Under a 2.2 kV circuit board in an earthed steel case, a barrier keeps solder points and loose wire ends from reaching the floor. The board measures 72 × 64 mm and stands 15 mm above the floor on four posts at 64 × 54 mm, each a steel lower half that ends 5 mm above the floor and an insulating upper half joined to it by a 3 mm stud. Neighbouring parts leave 71 mm free along the board's 64 mm side and 89 mm across it; the air is dry, at 0 to 45 °C, and 500 barriers are needed a year.

The natural place is the joint in the posts: the sheet is trapped there and needs no fixing of its own.

Polyester film 0.25 mm thick sees about 2.2 / 0.25 = 8.8 kV/mm, against a strength of several tens. It is stiff enough to span 64 mm between posts.

At 74 × 68 mm it reaches 1 mm past the board at two sides and 2 mm at the other two, and still fits the 71 mm gap. The four holes are 3.2 mm, close round the studs, so the film also covers the rims of the steel posts.

The outline is laser cut flat, with 2 mm corners that don't catch on wires as it is lowered in.

The model, in FreeCAD:

```python
"""Barrier."""

import FreeCAD as App
import Part
from FreeCAD import Vector

FILM = 0.25
PCB_HOLE = 3.2
HV_PITCH = (64, 54)
BARRIER = (74, 68)
CORNER_R = 2


def corners(pitch, y=0):
    return [(i * pitch[0] / 2, y + j * pitch[1] / 2) for j in (-1, 1) for i in (-1, 1)]


def holes(places, d, height):
    """Round holes through a plate that stands on z = 0."""
    return [Part.makeCylinder(d / 2, height + 2, Vector(x, y, -1)) for x, y in places]


size = BARRIER
pitch = HV_PITCH
thickness = FILM

plate = Part.makeBox(size[0], size[1], thickness, Vector(-size[0] / 2, -size[1] / 2, 0))
upright = [e for e in plate.Edges if e.BoundBox.ZLength > thickness / 2]
plate = plate.makeFillet(CORNER_R, upright)

result = plate.cut(holes(corners(pitch), PCB_HOLE, thickness))
Part.show(result)
```
